Camera pods on a patrol robot are aluminium tubes with a screwed cap at each end. The joints must keep out driving rain. Datum: the tube's axis, x across, y up.

- Tube end: a circle of 53 mm radius, cut flat at x = ±46. The wall is 5 mm thick on the flats and 4 mm on the arcs.
- In each corner the wall thickens into a land of 10 mm radius about (±38.1, ±30.2), as far as the outline allows.
- M3 threads at (±34, ±26) hold the cap. They lie in the lands.
- The caps are flat plates, 10 mm thick in front and 4 mm at the back.
- The caps come off for camera repairs, and the seal should survive that.
- Temperatures are those of an outdoor year.
- Four for each robot, so 480 a year.

Walls of 4 and 5 mm leave no width for an O-ring groove with sound edges, so the joint gets a flat gasket that covers the whole end face. Outline, inner edge and corner lands follow the tube, which gives the seal all the width there is and keeps it out of the cameras' room.

It is cut from EPDM sheet 2 mm thick, of 40 Shore A, and the screws are turned until 1.6 mm is left, a squeeze by a fifth. The back cap is too thin for a 1 mm sheet of the usual 60 Shore A. There a fifth takes about 4 MPa, or 16 N on each millimetre of the 4 mm wall. Each arc, 106 mm long, would then push with 1.7 kN, on average 16 mm outside the screws, and bend the edge of the 4 mm aluminium plate away by about 0.5 mm. So at top and bottom only a few hundredths of the 0.2 mm squeeze would be left, and driving rain could get in.

The thicker, softer sheet takes only about 3 N per millimetre of wall, and the back cap gives way by some 0.1 mm of the 0.4 mm squeeze. The rest is enough to fill the marks of saw and paint, and solid rubber recovers from it when the cap comes off. Foam would take a set between the plates.

The caps' designer is asked to place both caps 1.6 mm off the tube, 0.8 mm further out than a 1 mm sheet would put them. Their M3x12 screws still reach 5.6 mm into the tube in front and 6.4 mm at the back.

Four 3.4 mm holes pass the M3 screws, which also hold the gasket in place while the cap goes on. The shape is symmetrical, so it fits both ends either way round.

The part in FreeCAD (millimetres):

```python
"""Pod gasket."""

import FreeCAD as App
import Part
from FreeCAD import Vector

Z = Vector(0, 0, 1)
SIDES = (1, -1)
CLEAR = {3: 3.4, 4: 4.5, 5: 5.5, 6: 6.6, 8: 9, 10: 11, 12: 13}


def corners(half_x, half_y, z=0):
    return [Vector(a * half_x, b * half_y, z) for a in SIDES for b in SIDES]


POD_R = 53
POD_HALF = 46
POD_WALL = 5
GASKET_T = 2  # as cut, in EPDM of 40 Shore A; the screws squeeze it to 1.6
POD_CAP_SCREWS = corners(34, 26)


def rods(diameter, points, along, length):
    return [Part.makeCylinder(diameter / 2, length, p, along) for p in points]


def pod_outline(radius=POD_R, half=POD_HALF):
    disc = Part.makeCylinder(radius, GASKET_T)
    width = Part.makeBox(2 * half, 2 * radius + 2, GASKET_T, Vector(-half, -radius - 1, 0))
    return disc.common(width)


def pod_section():
    outside, inside = pod_outline(), pod_outline(POD_R - 4, POD_HALF - POD_WALL)
    bosses = []
    for p in POD_CAP_SCREWS:
        centre = Vector(p.x * 1.12, p.y * 1.16, 0)
        boss = Part.makeCylinder(10, GASKET_T, centre)
        # keep the seam on the outer side, clear of the room
        bosses.append(boss.rotated(centre, Z, 0 if p.x > 0 else 180))
    room = inside.cut(bosses)
    return outside.cut(room)


def make_pod_gasket():
    return pod_section().cut(rods(CLEAR[3], POD_CAP_SCREWS, Z, GASKET_T))


result = make_pod_gasket()
Part.show(result)
```
